Housing of a knife gate valve for pulp; 1,500 a year. Heights run along the stem from the pipe axis.

- Fits between 3 inch class 150 flanges, with 51 mm between their gaskets: raised faces 127 × 2 mm, four 5/8-11 UNC threads a side on 152.4 mm, at 45° to the stem. Either pipe may come off alone.
- Blade: 100 × 5.8 mm, round end 50 mm below the axis, 30° bevel upstream. Solids must wash out below it.
- Downstream rubber seat: foot 93 × 3.4 mm, lip 87.4 mm outside, 8 mm high, to stand 1.2 mm proud. Its liner is 82 mm outside, 20 mm long.
- Three rows of 8 mm packing, pressed with 8 kN by four M10 studs, 45 mm across and 23 mm along the pipe from the stem.
- Yoke legs 102 mm apart inside, on M8 bolts 116 mm up and 30 mm either side.
- 10 bar, tested at 15; 80 °C.

The slot for the blade is 6.9 mm high and 179 mm deep from the top, so it cannot be milled. I cast the body in CF8M by the lost-wax process, with the slot on a ceramic core, and solution anneal it. Faces, bores and seat groove are turned afterwards.

A turned land bears the blade, 0.6 mm clear of the cast wall. The seat's groove is 3 mm wide for a 3.4 mm foot, which squeezes it by 12%. Behind it a cone stops the liner.

The inlet flares to the slot's floor, 4 mm below the blade's edge, so solids can leave. Two wedges left standing in the flare match the bevel and stop the blade.

The packing box is 116 × 21.8 mm, one braid wider than the blade all round. The lower lugs are split into 11.5 mm ears, which saves metal. The upper lug holes are blind, with at least 2.4 mm left over the slot, so no fluid reaches them.

The model, in CadQuery:

```python
"""Body. The stem runs up along x and the pipe along z, with the flow; the origin is on the pipe axis, midway between the raised faces."""

import cadquery as cq
from math import radians, sqrt, tan

BORE = 80
FACE_Z = 25.5
RAISED_D, RAISED_H = 127, 2
BOLT_CIRCLE = 152.4
LUG_THREAD = 15.875
LUG_DRILL = 13.5
LUG_TAP_DEPTH, LUG_DRILL_DEPTH = 14, 17.5  # blind over the chest: 10.5 of full thread from a bottoming tap, for studs
SERRATION_PITCH, SERRATION_DEPTH, SERRATION_R = 0.47, 0.02, 1.2  # 54 grooves an inch, Ra 6; a spiral, drawn as rings
RING_R, WEB_R = 65, 68
LUG_R, LUG_W, LUG_ANGLE, LUG_CORNER, EAR_T = 95, 62.5, 35, 9, 11.5
CHEST_W, CHEST_T, LUG_BOSS_D, LUG_BOSS_BLEND = 125, 34, 25, 15
ARROW_X, ARROW_L, ARROW_W, ARROW_H = 84, 22, 10, 1  # way of the flow, cast on the chest's side
BAND_X, FLANGE_X, TOP_X = 95, 107, 125
FLANGE_W, FLANGE_T, FLANGE_BLEND, FLANGE_CORNER = 132, 62, 8, 4
PAD_W, PAD_Z = 80, 51
SADDLE_W, SADDLE_Z, SADDLE_R = 46, 28, 14  # parts each pad into two posts
EDGE_R, BLEND_R, ROOT_R = 1.2, 2, 2.5
SLOT_PLAY, SLOT_R, FLOOR_GAP = 0.75, 1.5, 4  # beside the gate, and under its edge when shut
GUIDE_Z, WALL_Z = 3.3, 3.6  # the slot's cast walls, upstream and downstream
LAND_Z, LAND_D, LAND_EDGE = 3, 98.5, 0.4  # turned land round the seat: it bears the gate, clear of the cast wall
INLET_D, FLARE_D, FLARE_L, FLARE_ANGLE = 83, 92, 19, 35  # the inlet flares down to the slot's floor, so that solids wash out
WEDGE_W, WEDGE_Y = 10, 22
BOX_X = 93
PACK = 8
BOX_LEAD = 2
STUD_D = 10
STUD_Y = 45
STUD_Z = 23
STUD_TAP_DEPTH, STUD_DRILL, STUD_DRILL_DEPTH = 12.5, 8.5, 15
BOLT_D = 8
BOLT_X = 116
BOLT_Y = 30
BOLT_TAP_DEPTH, BOLT_DRILL, BOLT_DRILL_DEPTH = 16, 6.8, 19
SEAT_Z = 9.8
RECESS_D = 88
GROOVE_D = 97
GROOVE_W = 3
BARB_D = 82
RETAINER_PLAY = 0.2
RETAINER_Z, RETAINER_L, RETAINER_NOSE = 3.7, 20, 2
GATE_W = 100
GATE_EDGE_R = 2
GATE_T = 5.8  # 6 mm plate, ground on both sides
BEVEL_R, BEVEL_ANGLE, BEVEL_LAND = 62, 30, 1
LEAD_IN = 2
LUG_Z = FACE_Z - RAISED_H
EAR_Z = LUG_Z - EAR_T
LUG_XY = BOLT_CIRCLE / 2 / sqrt(2)
BOX_W, BOX_T, BOX_R = GATE_W + 2 * PACK, GATE_T + 2 * PACK, PACK + GATE_EDGE_R
BEVEL_X, BEVEL_Z = BEVEL_R - GATE_W / 2, GATE_T / 2 - LEAD_IN - BEVEL_LAND
LINER_D, MOUTH_Z = BARB_D + RETAINER_PLAY, RETAINER_Z + RETAINER_L
CONE_Z = MOUTH_Z - RETAINER_NOSE * (LINER_D - BORE) / (BARB_D - BORE)
STUDS = [(y, z) for z in (STUD_Z, -STUD_Z) for y in (-STUD_Y, STUD_Y)]


def turned(*points):
    """A solid of revolution about z, from its section as (diameter, z)."""
    section = cq.Workplane("XZ").polyline([(d / 2, z) for d, z in points]).close()
    return section.revolve(360, (0, 0, 0), (0, 1, 0))


def new_edges(body, *parts):
    """The edges of the body where its parts meet: those that lie on no edge of the parts."""
    old = cq.Compound.makeCompound([e for part in parts for e in part.edges().vals()])
    return body.edges().filter(lambda e: cq.Vertex.makeVertex(*e.positionAt(0.4).toTuple()).distance(old) > 0.001)


def behind_bevel():
    """The conical ring upstream of the gate's bevel: it gives the wedges their slope."""
    run, outer = 2 * GATE_T / tan(radians(BEVEL_ANGLE)), BEVEL_R + 2 * FLOOR_GAP
    inner_d = 2 * (BEVEL_R - run)
    ring = turned((2 * outer, BEVEL_Z), (2 * outer, -FACE_Z), (inner_d, -FACE_Z), (inner_d, BEVEL_Z - 2 * GATE_T), (2 * BEVEL_R, BEVEL_Z))
    return ring.translate((BEVEL_X, 0, 0))


def serration_radii(inner_d):
    count = int((RAISED_D - inner_d) / 2 / SERRATION_PITCH) - 1
    return [RAISED_D / 2 - (k + 1) * SERRATION_PITCH for k in range(count)]


def body_outside():
    """The body's outside at its finished size, still solid; the casting needs stock on the raised faces and the yoke pads."""
    # top flange with the yoke pads
    depth, middle = TOP_X - BAND_X, (TOP_X + BAND_X) / 2
    head = (
        cq.Workplane("XY")
        .box(depth, FLANGE_W, FLANGE_T)
        .union(cq.Workplane("XY").box(depth, PAD_W, 2 * PAD_Z))
        .edges("|X").edges("not (<Z or >Z or <Y or >Y)").fillet(FLANGE_BLEND)
        .edges("|X and (<Y or >Y)").fillet(FLANGE_CORNER)
        .translate((middle, 0, 0))
    )
    behind = cq.Workplane("XY").box(2 * PAD_Z, 2 * FLANGE_W, 2 * PAD_Z).edges("|Y").fillet(FLANGE_BLEND)
    saddle = cq.Workplane("XY").box(depth, SADDLE_W, PAD_Z).edges("|X").fillet(SADDLE_R)
    for side in (1, -1):
        head = head.cut(behind.translate((FLANGE_X - PAD_Z, 0, side * (CHEST_T / 2 + PAD_Z))))
        head = head.cut(saddle.translate((middle, 0, side * (SADDLE_Z + PAD_Z / 2))))
    head = head.faces(">X").edges("not (<Z or >Z)").fillet(EDGE_R)

    arrow = (
        cq.Workplane("XZ", origin=(ARROW_X, CHEST_W / 2, 0))
        .polyline([
            (-ARROW_W / 6, -ARROW_L / 2), (ARROW_W / 6, -ARROW_L / 2), (ARROW_W / 6, 0), (ARROW_W / 2, 0),
            (0, ARROW_L / 2), (-ARROW_W / 2, 0), (-ARROW_W / 6, 0),
        ])
        .close()
        .extrude(-ARROW_H)
    )
    chest = (
        cq.Workplane("XY")
        .box(BAND_X, CHEST_W, CHEST_T, centered=(False, True, True))
        .edges("|X").fillet(ROOT_R)
        .union(arrow)
    )

    lug = cq.Workplane("XY").box(LUG_R, LUG_W, 2 * LUG_Z).translate((LUG_R, 0, 0))
    lugs = lug.rotate((0, 0, 0), (0, 0, 1), LUG_ANGLE)
    for angle in (-LUG_ANGLE, 180 - LUG_ANGLE, 180 + LUG_ANGLE):
        lugs = lugs.union(lug.rotate((0, 0, 0), (0, 0, 1), angle))
    body = (
        lugs.intersect(cq.Workplane("XY").cylinder(2 * LUG_Z, LUG_R))
        .edges("|Z").filter(lambda e: abs(e.Center().Length - LUG_R) < 0.01).fillet(LUG_CORNER)
        .union(cq.Workplane("XY").cylinder(2 * LUG_Z, RING_R))
        .edges("|Z").filter(lambda e: abs(e.Center().Length - RING_R) < 0.01 and abs(e.Center().y) > 1).fillet(ROOT_R)
        .faces("|Z").edges().fillet(EDGE_R)
    )

    # the gap that parts each lug into two ears
    gap = (
        cq.Workplane("XY", origin=(0, 0, -EAR_Z))
        .circle(2 * LUG_R - WEB_R)
        .circle(WEB_R)
        .extrude(2 * EAR_Z)
        .edges(cq.selectors.RadiusNthSelector(0)).fillet(ROOT_R)
    )
    eared = new_edges(body.cut(gap), body, gap).fillet(EDGE_R)
    body = new_edges(eared.union(chest), eared, chest).fillet(BLEND_R)

    # the chest swells round the blind holes
    boss_h = CHEST_T - 2 * ROOT_R
    bosses = (
        cq.Workplane("XY")
        .box(2 * LUG_BOSS_D, CHEST_W, boss_h)
        .union(cq.Workplane("XY").pushPoints([(0, LUG_XY), (0, -LUG_XY)]).cylinder(boss_h, LUG_BOSS_D / 2))
        .edges("|Z").edges("not (<X or >X)").fillet(LUG_BOSS_BLEND)
        .translate((LUG_XY, 0, 0))
    )
    return body.union(bosses).union(cq.Workplane("XY").cylinder(2 * FACE_Z, RAISED_D / 2)).union(head)


box_section = cq.Sketch().rect(BOX_W, BOX_T).vertices().fillet(BOX_R)


def gate_room():
    """The gate's slot with its land, the flare with its two wedges, and the packing box."""
    wedges = (
        cq.Workplane("XY")
        .pushPoints([(-GATE_W / 2, WEDGE_Y), (-GATE_W / 2, -WEDGE_Y)])
        .box(GATE_W, WEDGE_W, 2 * FACE_Z)
        .intersect(behind_bevel())
    )
    slot_x, slot_r = SLOT_PLAY - FLOOR_GAP, GATE_W / 2 + SLOT_PLAY
    slot = (
        cq.Workplane("XY", origin=(0, 0, -GUIDE_Z))
        .moveTo(TOP_X, -slot_r)
        .lineTo(slot_x, -slot_r)
        .threePointArc((slot_x - slot_r, 0), (slot_x, slot_r))
        .lineTo(TOP_X, slot_r)
        .close()
        .extrude(GUIDE_Z + WALL_Z)
        .edges("|X or %CIRCLE").fillet(SLOT_R)
    )
    flare = turned((0, 0), (FLARE_D, 0), (FLARE_D - 2 * FLARE_L * tan(radians(FLARE_ANGLE)), -FLARE_L), (0, -FLARE_L))
    land = turned((0, LAND_Z), (LAND_D - 2, LAND_Z), (LAND_D, WALL_Z), (0, WALL_Z))
    packing_box = cq.Workplane("YZ", origin=(BOX_X, 0, 0)).placeSketch(box_section).extrude(TOP_X - BOX_X)
    return (
        slot.union(flare.translate((FLARE_D / 2 - GATE_W / 2 - FLOOR_GAP, 0, 0)))
        .cut(wedges)
        .cut(land)
        .union(packing_box)
    )


groove_z = SEAT_Z - GROOVE_W
bore = turned(
    (0, -FACE_Z), (INLET_D, -FACE_Z), (INLET_D, LAND_Z), (RECESS_D + 2 * LAND_EDGE, LAND_Z), (RECESS_D, LAND_Z + LAND_EDGE), (RECESS_D, groove_z),
    (GROOVE_D, groove_z), (GROOVE_D, SEAT_Z), (LINER_D, SEAT_Z), (LINER_D, CONE_Z), (BORE, MOUTH_Z), (BORE, FACE_Z), (0, FACE_Z),
)
box_lead = cq.Workplane("YZ", origin=(TOP_X - BOX_LEAD, 0, 0)).placeSketch(box_section).extrude(BOX_LEAD, taper=-30)
body = body_outside().cut(gate_room()).cut(bore).cut(box_lead)

half_w = sqrt(2 * SERRATION_R * SERRATION_DEPTH - SERRATION_DEPTH**2)  # of a groove, at the raised face
for side, inner_d in ((1, BORE), (-1, INLET_D)):
    grooves = cq.Workplane("XZ")
    for r in serration_radii(inner_d):
        grooves = (
            grooves.moveTo(r - half_w, side * FACE_Z)
            .threePointArc((r, side * (FACE_Z - SERRATION_DEPTH)), (r + half_w, side * FACE_Z))
            .close()
        )
    body = body.cut(grooves.revolve(360, (0, 0, 0), (0, 1, 0), combine=False))

for side in (1, -1):
    lug_face = cq.Workplane(cq.Plane((0, 0, side * LUG_Z), (1, 0, 0), (0, 0, side)))
    pad_face = cq.Workplane(cq.Plane((0, 0, side * PAD_Z), (1, 0, 0), (0, 0, side)))
    body = (
        body.copyWorkplane(lug_face)
        .rarray(2 * LUG_XY, 2 * LUG_XY, 2, 2)
        .cboreHole(LUG_DRILL, LUG_THREAD, LUG_TAP_DEPTH, LUG_DRILL_DEPTH)
        .copyWorkplane(pad_face)
        .pushPoints([(BOLT_X, BOLT_Y), (BOLT_X, -BOLT_Y)])
        .cboreHole(BOLT_DRILL, BOLT_D, BOLT_TAP_DEPTH, BOLT_DRILL_DEPTH)
    )
body = (
    body.copyWorkplane(cq.Workplane("YZ", origin=(TOP_X, 0, 0)))
    .pushPoints(STUDS)
    .cboreHole(STUD_DRILL, STUD_D, STUD_TAP_DEPTH, STUD_DRILL_DEPTH)
)

result = body
```
